Sixty of these are needed a year, six for each robot: they are the pivot housings of its front suspension arms and steering knuckles. Each takes two plastic bushes, one from either end, with a shank 16 mm across and 12 mm long and a flange 22 mm across and 2 mm thick. The bushes turn on a steel spacer 82.5 mm long, and need 0.5 mm of end play on it. Steel arm tubes or a stub axle join the outside, square to the bore or within 9° of it. In the worst case a wheel load of 750 N acts 76 mm beside the axis. Spray and grit are constant.

The length follows from the stack: 82.5 mm of spacer, less two 2 mm flanges and 0.5 mm of play, leaves 78 mm. The bushes' middles are then 66 mm apart, and the wheel's moment of 750 × 0.076 = 57 N m loads each with about 860 N. On a 12 × 12 mm bearing area that is 6 MPa.

I saw the sleeve from S235 tube, since its neighbours are welded to it. The outside is 22 mm, the same as the bush flanges, which are so backed over their full width. That leaves a 3 mm wall round the 16 mm bore.

Welding pulls a bore out of round, so it is drilled and reamed after the arm or knuckle is welded. A 0.5 mm chamfer at each end leads the bushes in.

CAD program (build123d, mm):

```python
"""Long sleeve."""

from build123d import *

SLEEVE_D = 22
BUSH_D = 16
LONG_SLEEVE = 78


def polygon(points):
    """The face of a polygon whose corners are (u, v) or (u, v, radius)."""
    area = sum(a[0] * b[1] - a[1] * b[0] for a, b in zip(points, [*points[1:], points[0]]))
    face = Face(Wire.make_polygon([Vector(p[0], p[1]) for p in points[::1 if area > 0 else -1]]))
    for p in points:
        if len(p) > 2 and p[2]:
            face = face.fillet_2d(p[2], [face.vertices().sort_by_distance((p[0], p[1], 0))[0]])
    return face


def turned(profile, plane=Plane.XY, mode=Mode.ADD):
    """A profile of (r, z) or (r, z, corner radius), turned about the plane's normal."""
    with BuildSketch(Plane(plane.origin, plane.x_dir, -plane.y_dir)) as sketch:
        add(polygon(profile))
    revolve(sketch.sketch, Axis(plane.origin, plane.z_dir), mode=mode)


def ring(bore, d, z0, z1, outer=0.0, inner=0.0):
    """The profile of a plain ring, with chamfers on its outer and inner edges."""
    a, b = bore / 2, d / 2
    outside = [(b - outer, z0), (b, z0 + outer), (b, z1 - outer), (b - outer, z1)] if outer else [(b, z0), (b, z1)]
    return outside + ([(a + inner, z1), (a, z1 - inner), (a, z0 + inner), (a + inner, z0)] if inner else [(a, z1), (a, z0)])


def tube(bore, d, length, outer=0.0, inner=0.0):
    with BuildPart() as part:
        turned(ring(bore, d, -length / 2, length / 2, outer, inner))
    return part.part


length = LONG_SLEEVE

result = tube(BUSH_D, SLEEVE_D, length, inner=0.5)
```
